Two stainless racks slide side by side in open ways on the underside of a gripper body. This lid closes the ways and is the floor that the racks run on. Datum: centre of the body's underside.

- Body 94 × 60, with four M3 threads, 8 deep, at (±20, ±25).
- Racks lie between |y| = 8 and 20. Between them turns their pinion, in a gear room 37 long and 40 across that is open below too; it ends 1 mm above the lid.
- At each end the jaws need an open bay, 47 wide, from |x| = 26.5 outward. A rubber wiper lies flat on the bay's back wall and on the lid's edge below it.
- Each rack's tail presses on the lid with up to 400 N, near |x| = 23.
- It hangs above food and is wiped daily. Oil mist must stay out and grease in.
- 400 a year.

A flat plate does it, so the lid is laser-cut from 4 mm 6061. It is hard anodised, because steel racks would soon score bare aluminium.

The cut-outs for the bays give it the shape of an H. Its middle ends exactly at |x| = 26.5, flush with the bays' back walls, so that each wiper finds one plane. The arms beside the bays are 7.5 mm wide and cover the rest of the body's underside. Across, the lid measures 62 mm, 1 mm more than the body on each side.

The load sits close to a screw. 400 N at 11 mm from it bends a strip some 25 mm wide: 400 × 11 / (25 × 4² / 6) = 66 MPa, a quarter of the alloy's yield.

The four holes are Ø3.4. They let the lid shift 0.2 mm either way, and a wiper is squeezed by only 0.15 mm. So the lid is set flush with both back walls by a straightedge before its screws are tightened. The lid is laid in food-grade flange sealant, which needs no groove.

The laser leaves all edges sharp. A hand wipes along them every day, and a hard coat chips on a sharp edge, here above food. So the outer edges of the underside and those of the 1 mm lips, and the four upright ones at the bays' mouths, are broken by 0.3 mm before the lid is anodised. The lips' chamfer runs on round the corners to the bays' mouths, where the sealant fills it. At the back walls 3.7 mm of the lid's edge stay flat for the wiper. The upper edges round the bays stay sharp, because a groove there would lead oil mist behind the wiper.

The part in CadQuery (millimetres):

```python
"""Gripper lid. Shuts ways and gear room from below; it is laid in food-grade flange sealant.
z = 0 is the lid's lower face; the body's underside, the brief's datum, is at z = 4."""

import cadquery as cq

CLEAR = {2: 2.4, 2.5: 2.9, 3: 3.4, 4: 4.5, 5: 5.5, 6: 6.6, 8: 9, 10: 11}
BODY = (94, 60, 60)
BODY_CORNER = 3
LID = 4
LID_LIP = 1
LID_EDGE = 0.3  # edges that a hand meets are broken so far before anodising
LID_SCREWS = (40, 50)
BAY_AT = 26.5
BAY = (47, 17)


def corners(length, width):
    return [(i * length / 2, j * width / 2) for i, j in ((1, 1), (-1, 1), (-1, -1), (1, -1))]


lid = (
    cq.Workplane("XY")
    .rect(BODY[0], BODY[1] + 2 * LID_LIP)
    .extrude(LID)
    .edges("|Z")
    .fillet(BODY_CORNER)
    .faces(">Z")
    .workplane(origin=(0, 0, LID))
    .pushPoints([(BODY[0] / 2, 0), (-BODY[0] / 2, 0)])
    .rect(BODY[0] - 2 * BAY_AT, BAY[0])
    .cutThruAll()
    .faces(">Z")
    .workplane(origin=(0, 0, LID))
    .pushPoints(corners(*LID_SCREWS))
    .hole(CLEAR[3])
)

underside = lid.edges("<Z and %LINE")  # the chamfer runs on round the corners
lips = lid.edges(">Z and (<Y or >Y)")  # first and last; their chamfer runs on round the corners
mouths = lid.edges("|Z and (<X or >X)").filter(lambda e: abs(e.Center().y) < BAY[0] / 2 + 0.1)

result = lid.newObject(underside.vals() + lips.vals() + mouths.vals()).chamfer(LID_EDGE)
```
